Joins a propeller to the rotating cap of a small motor that turns anticlockwise, seen from above, at up to 6,800 rpm with 0.2 N m and 11.5 N of upward pull. The cap has a central boss 6.96 mm across and 3 high, and four M2 threads, 3.2 deep, on a 12.5 mm circle. Above sit the propeller's hub, 14 mm across and 9 high with a 6.03 mm bore, a 1.5 mm washer, and a nut with an M6 thread 10 mm deep in a hole 12 mm deep. The hub must run true and must not work loose. We need 1,000 a year.

True running decides the form: one turned piece with the pilot recess, seat and stud on one axis. The recess is 7 mm across and 3.5 deep, so the flange seats on the cap and not on the boss's end. 7075-T6 gives a slim M6 stud good strength at little rotating mass.

The flange is 18 mm across and 6.5 high. Four counterbores leave a 3 mm floor, which sinks the M2 heads below the hub. M2 × 6 screws then reach 3 mm into the cap. The stud stands 19 mm above the seat and puts 8.5 mm into the nut. Only its top 11 mm is threaded, so the hub centres almost wholly on plain shank.

Twenty radial grooves, 0.3 mm deep and set between the screws, bite into the hub. The thread is right-handed: if the hub slips, its drag turns the nut tighter.

The part in CadQuery (millimetres):

```python
"""Adapter. The hub is round on the stud: if it ever slips on the knurl, its drag screws the handed nut tighter."""

import cadquery as cq

LEAD_IN = 0.3
CAP_BOSS_D = 7
ADAPTER_D, ADAPTER_H, ADAPTER_FLOOR = 18, 6.5, 3
PILOT_DEPTH = 3.5
ADAPTER_PCD = 12.5
ADAPTER_HOLE = 2.4
ADAPTER_SINK = 4.3
KNURL_R, KNURL_DEPTH, KNURL_PITCH, KNURL_COUNT = 5.2, 0.3, 10, 5  # radial grooves between the screws grip the hub
STUD_D = 6
STUD_L = 19
STUD_CHAMFER = 0.7

KNURL_ANGLES = [90 * quarter + (k - (KNURL_COUNT - 1) / 2) * KNURL_PITCH for quarter in range(4) for k in range(KNURL_COUNT)]

groove = (
    cq.Workplane("YZ")
    .polyline([(0, 0), (2 * KNURL_DEPTH, 2 * KNURL_DEPTH), (-2 * KNURL_DEPTH, 2 * KNURL_DEPTH)])
    .close()
    .extrude(ADAPTER_D / 2)
)
groove_end = (
    cq.Workplane("YZ")
    .polyline([(0, 0), (2 * KNURL_DEPTH, 2 * KNURL_DEPTH), (0, 2 * KNURL_DEPTH)])
    .close()
    .revolve(180, (0, 0, 0), (0, 1, 0))
)
groove = groove.union(groove_end).translate((KNURL_R, 0, ADAPTER_H - KNURL_DEPTH))

adapter = (
    cq.Workplane("XY")
    .circle(ADAPTER_D / 2)
    .extrude(ADAPTER_H)
    .faces(">Z")
    .edges()
    .chamfer(LEAD_IN)
    .faces(">Z")
    .workplane()
    .circle(STUD_D / 2)
    .extrude(STUD_L)
    .faces(">Z")
    .edges()
    .chamfer(STUD_CHAMFER)
)
adapter = (
    adapter.cut(cq.Workplane("XY").circle(CAP_BOSS_D / 2).extrude(PILOT_DEPTH))
    .faces("<Z")
    .edges(cq.selectors.RadiusNthSelector(0))
    .chamfer(LEAD_IN)
)
adapter = (
    adapter.copyWorkplane(cq.Workplane("XY", origin=(0, 0, ADAPTER_H)))
    .polarArray(ADAPTER_PCD / 2, 45, 360, 4)
    .cboreHole(ADAPTER_HOLE, ADAPTER_SINK, ADAPTER_H - ADAPTER_FLOOR)
)
for angle in KNURL_ANGLES:
    adapter = adapter.cut(groove.rotate((0, 0, 0), (0, 0, 1), angle))

result = adapter
```
